- Lower plate of a folding two-blade propeller on a cargo drone. It joins the blades' hinge screws to the motor; a second plate above the blades shares the load.
- Datum: rotor axis, on the motor's top face, which is 34 mm across.
- The motor has a 10 mm centring pilot and four M4 threads on a 23 mm circle, at 45° to the line of the hinges.
- Blade hinges: shoulder screws to ISO 7379, 6 mm with M5 thread, 35 mm to each side. They enter from above; their nuts are below.
- An 18 mm slip washer, 1 mm thick, lies on the plate round each hinge, under the 7 mm blade root. The hinge screws' shoulders are 16 mm long and must stand 13.6 mm above the plate.
- At 3,500 rpm each blade pulls outward with 1,800 N. Lift is 59 N a blade.
- Outdoors, rain. 1,800 a year.

The outward pull and the lift set the section at the hinges. I cut the plate from 5 mm aluminium 6061-T6, 34 mm wide over the motor's face and tapering to 19 mm round ends. At the hinge hole about 67 mm² remain, with a section modulus of 55 mm³. This plate takes half the pull, 900 N. Lift, 59 N about 250 mm out from the hinge, makes at most 15 N m; the two plates carry it as a couple 11.6 mm apart, which adds 1,300 N here. The shoulder bears 1.3 mm above the plate's middle, so these 2,200 N give 33 MPa in tension and 52 MPa in bending: 85 MPa in all, against a yield of 276 MPa. The plate can't do without the upper one: the whole 1,800 N, pulling 7 mm above its middle, would bring it to about 255 MPa.

Each hinge hole has a 6 mm counterbore, 2.4 mm deep, over a 5.1 mm hole. The screw's shoulder seats on its floor, so the nut tightens metal on metal and doesn't pinch the blade. The counterbore also locates the shoulder sideways.

A laser cuts the outline. The holes decide balance and blade position, so they are drilled, counterbored and, at the pilot, reamed in one jig. The four motor screws have 4.5 mm clearance, because the pilot does the centring. Anodising protects the plate from rain.

The model, in CadQuery:

```python
"""Prop plate."""

import math
import cadquery as cq

CLEAR = {2.5: 2.9, 3: 3.4, 4: 4.5, 5: 5.5}  # ISO 273 clearance holes
SHOULDER_D = 6
BELL_BOSS_D = 34
BELL_BOSS_TOP = 52
PROP_PILOT, PROP_SCREW_R = 10, 11.5  # 10 mm pilot and 4 x M4 on a 23 mm circle, as on 30 inch propellers
BLADE_HINGE_R, PROP_PLATE_T, PROP_CAP_T, PROP_END_D = 35, 5, 4, 19
ROOT_T = 7
SLIP_T = 1
DISC_FITTED = 0.6
DISCS = 3
DISC_WELL = 1.2
BLADE_SHOULDER_L, BLADE_HOLE = 16, 5.1  # a blade's 1800 N at full speed bends the shoulder with 215 MPa
BLADE_Z = BELL_BOSS_TOP + PROP_PLATE_T + SLIP_T + ROOT_T / 2
PROP_CAP_Z = BLADE_Z + ROOT_T / 2 + SLIP_T


def polar(r, angle, side=0):
    """The point r along a ray at that angle, and side to the left of it."""
    c, s = math.cos(math.radians(angle)), math.sin(math.radians(angle))
    return (r * c - side * s, r * s + side * c)


def ring_of(r, count, start=0):
    return [polar(r, start + 360 * k / count) for k in range(count)]


PROP_SCREWS = ring_of(PROP_SCREW_R, 4, 45)
BLADE_BOLTS = ring_of(BLADE_HINGE_R, 2)


def clamp_bar(middle, end):
    """Outline of a propeller clamp plate: a round middle that tapers to the blade bolts."""
    lean = math.degrees(math.acos((middle - end) / 2 / BLADE_HINGE_R))
    (x0, y0), (x1, y1) = polar(middle / 2, lean), polar(end / 2, lean)
    return (
        cq.Workplane("XY")
        .moveTo(x0, y0)
        .lineTo(BLADE_HINGE_R + x1, y1)
        .threePointArc((BLADE_HINGE_R + end / 2, 0), (BLADE_HINGE_R + x1, -y1))
        .lineTo(x0, -y0)
        .threePointArc((0, -middle / 2), (-x0, -y0))
        .lineTo(-BLADE_HINGE_R - x1, -y1)
        .threePointArc((-BLADE_HINGE_R - end / 2, 0), (-BLADE_HINGE_R - x1, y1))
        .lineTo(-x0, y0)
        .threePointArc((0, middle / 2), (x0, y0))
        .close()
    )


DISC_Z = PROP_CAP_Z + PROP_CAP_T - DISC_WELL
BLADE_BOLT_Z = DISC_Z + DISCS * DISC_FITTED - BLADE_SHOULDER_L
SHOULDER_SEAT = BELL_BOSS_TOP + PROP_PLATE_T - BLADE_BOLT_Z  # the shoulder stands this deep in the plate, and the nut tightens on metal, to 1.5 N m

result = (
    clamp_bar(BELL_BOSS_D, PROP_END_D)
    .extrude(PROP_PLATE_T)
    .faces(">Z")
    .workplane(origin=(0, 0, 0))
    .hole(PROP_PILOT)
    .pushPoints(PROP_SCREWS)
    .hole(CLEAR[4])
    .pushPoints(BLADE_BOLTS)
    .cboreHole(BLADE_HOLE, SHOULDER_D, SHOULDER_SEAT)
)
```
